The round oil tank of a hydraulic power unit, a steel shell of 178 mm outside diameter and 1.5 mm wall, needs a threaded opening on its top line, through which it is filled with mineral oil and then breathes. The shell has a 22 mm hole for it, centred 49 mm behind the tank's front face, and the opening takes a plastic breather with an M18 x 1.5 thread 10 mm long under a flat 24 mm collar; 56 mm are free above the shell, of which the breather's head takes 6. The joint to the shell must hold oil at an estimated 64 °C but no pressure, the breather is tightened by hand, the unit stands in dusty workshops, and 2,000 openings are needed a year.

The shell's 1.5 mm wall is a single pitch of the M18 x 1.5 thread, so the thread needs a body of its own. I turn and tap it from mild steel bar, which can be welded to the shell.

The thread runs through the full 13 mm, so the breather's 10 mm screw in completely. A spigot of 21.8 mm centres the neck in the 22 mm hole and still leaves 1.9 mm of wall outside the thread.

Above the spigot the body is 30 mm across and 9 mm high. Its underside is flat although the shell is round: 15 mm to the side the shell has dropped by 89 − √(89² − 15²) = 1.3 mm, which the weld can fill. That saves milling a saddle, and the whole part comes off the lathe. The weld runs round the 30 mm diameter, 6 mm outside the thread. A 2 mm chamfer at the top leaves a flat of 26 mm for the 24 mm collar.

The part in CadQuery (millimetres):

```python
"""Filler neck."""

import cadquery as cq

M18F_D = 18
FILLER_D = 30
FILLER_H = 9
FILLER_HOLE = 22
FILLER_SPIGOT = 4


def turned(*profile):
    """The solid that a closed list of (diameter, z) gives about the z axis."""
    return (
        cq.Workplane("XZ")
        .polyline([(d / 2, z) for d, z in profile])
        .close()
        .revolve(360, (0, 0), (0, 1))
    )


def filler_profile():
    return [(FILLER_HOLE - 0.2, -FILLER_SPIGOT), (FILLER_HOLE - 0.2, 0), (FILLER_D, 0), (FILLER_D, FILLER_H - 2), (FILLER_D - 4, FILLER_H)]


result = turned((M18F_D, -FILLER_SPIGOT), *filler_profile(), (M18F_D, FILLER_H))
```
